Lower body cover of an indoor robot, 100 a year. Origin: floor, midway between the drive wheels; x right, y forward, z up; mm.

- Rests on M4 standoffs, tops at z 214: (±181, -158), (±181, 0), (±181, 158), and (±90, -175), (±90, 10), shared with a tray above.
- Stays below z 221, where a 70 mm scanner at (0, 175) looks out.
- Passes 16 mm posts at (±120, -180), (±70, 134) and 34 mm cable ways at (0, -168), (0, 72).
- Encloses a floor plate 425 wide, at z 32 to 35, front edge at y 269.5 with corners of radius 73.5, and wheel hubs to x ±205.
- Rear casters sweep 60 round (±141, -221), up to z 69.
- Front: camera at z 165; 18 mm sonars at x 0, ±100, z 130; bumper lead at x 30, z 42.
- Rear: charging block, M4 screws at x ±36, z 97, 123, 159, with leads between.
- Lets warm air out; at most 480 x 590; clears 5 mm sills.

A cover this large, a hundred times a year, suits vacuum forming: one simple tool, and ABS that takes bench knocks. It is drawn 3 mm thick and formed over a raised tool, so the inside, which must clear the frame, is the accurate side. The real wall will not be even: the sheet stretches to about 2.4 times its area, so 3 mm sheet would average only 1.3 mm. Order 5 mm sheet, which averages 2.1 mm, thicker on top and thinner down the walls. The walls lean inward and the top edge is rounded to 22 mm, so it releases.

At 434 x 534 mm it leaves about 1 mm round the floor plate, which then backs the skirt. The skirt ends 25 mm above the floor, and the top at 217 as drawn, or 219 at most in 5 mm sheet, under the scanner's view.

The casters swing out past the rear wall, so an arch 402 mm wide is routed there, up to 74 mm above the floor. The top gets a 74 mm scanner hole, 18 mm post holes, cable ways, screw holes and two 110 x 5 mm vents. The front gets an 86 x 22 mm camera slot, three sonar holes and a lead hole. A 44 x 44 mm opening behind the charging block passes its leads.

The model, in CadQuery:

```python
"""Shell."""

import math
import cadquery as cq


def pairs(*spots):
    """Each (x, y), left and right."""
    return [(side * x, y) for x, y in spots for side in (-1, 1)]


WALL = 3
CLEAR = {3: 3.4, 4: 4.5, 5: 5.5, 6: 6.6, 8: 9}
LEDGE_TOP = 87
POST_L = 107
TOP_Z = LEDGE_TOP + POST_L
SHELL_STANDOFF = 20
SHELL_TOP = TOP_Z + SHELL_STANDOFF + WALL
SHELL_X, SHELL_REAR, SHELL_FRONT = 217, -260, 274
SHELL_REAR_R, SHELL_FRONT_R = 32, 78
SHELL_Z, SHELL_DRAFT, SHELL_EDGE = 25, 3, 22
ARCH_W, ARCH_TOP, ARCH_R, ARCH_DEPTH = 402, 74, 35, 30
VENTS, VENT_L, VENT_W = pairs((171, -120)), 110, 5
SHELL_SCREWS = pairs((181, -158), (181, 0), (181, 158))
PAN_SCREWS = pairs((90, -175), (90, 10))
RISERS, RISER_D = [(0, -168), (0, 72)], 34
DECK_POSTS, POST_HOLE = pairs((120, -180), (70, 134)), 18  # the front pair leaves the scanner a view of 229 degrees
LIDAR_AT = (0, 175)
LIDAR_HOLE = 74
EYE_Z = 165
EYE_WINDOW = (86, 22)
SONARS, SONAR_D = [(-100, 130), (0, 130), (100, 130)], 18
BUMPER_Z = 42
BUMPER_LEAD = (30, 10)
DOCK_Z = 135
HOOD_BOSSES = pairs((36, 24))
HOLDER_BOSSES = pairs((36, -12), (36, -38))
DOCK_WAY_Z, DOCK_WAY, DOCK_WAY_R = -8, (44, 44), 8


def plan(inset=0):
    """A symmetric outline with round corners, centred on its own middle."""
    return (
        cq.Sketch()
        .rect(2 * (SHELL_X - inset), SHELL_FRONT - SHELL_REAR - 2 * inset)
        .vertices("<Y")
        .fillet(SHELL_REAR_R - inset)
        .reset()
        .vertices(">Y")
        .fillet(SHELL_FRONT_R - inset)
        .reset()
    )


def dome(inset=0):
    """The drafted body of the cover, or with inset the room inside it."""
    return (
        cq.Workplane("XY", origin=(0, (SHELL_REAR + SHELL_FRONT) / 2, SHELL_Z))
        .placeSketch(plan(inset))
        .extrude(SHELL_TOP - inset - SHELL_Z, taper=SHELL_DRAFT)
        .faces(">Z")
        .edges()
        .fillet(SHELL_EDGE - inset)
    )


def dock_spots(spots):
    """Places on the charging block as x and height on the shell's rear wall."""
    lean = math.radians(SHELL_DRAFT)
    return [(x, DOCK_Z + y * math.cos(lean) - WALL / 2 * math.sin(lean)) for x, y in spots]


shell = dome().cut(dome(WALL))

top = cq.Workplane("XY", origin=(0, 0, SHELL_TOP)).pushPoints(VENTS).slot2D(VENT_L, VENT_W, 90)
for spots, d in ((SHELL_SCREWS + PAN_SCREWS, CLEAR[4]), (DECK_POSTS, POST_HOLE), (RISERS, RISER_D), ([LIDAR_AT], LIDAR_HOLE)):
    top = top.pushPoints(spots).circle(d / 2)
shell = shell.cut(top.extrude(-2 * WALL))

arch = (
    cq.Workplane("XZ", origin=(0, SHELL_REAR, 0))
    .rect(ARCH_W, 2 * ARCH_TOP)
    .extrude(-ARCH_DEPTH)
    .edges("|Y")
    .fillet(ARCH_R)
)
dock_holes = (
    cq.Workplane("XZ", origin=(0, SHELL_REAR, 0))
    .pushPoints(dock_spots(HOOD_BOSSES + HOLDER_BOSSES))
    .circle(CLEAR[4] / 2)
    .extrude(-ARCH_DEPTH)
)
dock_way = (
    cq.Workplane("XZ", origin=(0, SHELL_REAR, DOCK_Z + DOCK_WAY_Z))
    .rect(*DOCK_WAY)
    .extrude(-ARCH_DEPTH)
    .edges("|Y")
    .fillet(DOCK_WAY_R)
)
shell = shell.cut(arch).cut(dock_holes).cut(dock_way)

# openings for the front sensors
front = (
    cq.Workplane("XZ", origin=(0, SHELL_FRONT, 0))
    .pushPoints([(0, EYE_Z)])
    .slot2D(*EYE_WINDOW)
    .pushPoints(SONARS)
    .circle(SONAR_D / 2)
    .pushPoints([(BUMPER_LEAD[0], BUMPER_Z)])
    .circle(BUMPER_LEAD[1] / 2)
    .extrude(4 * WALL)
)
shell = shell.cut(front)

result = shell
```
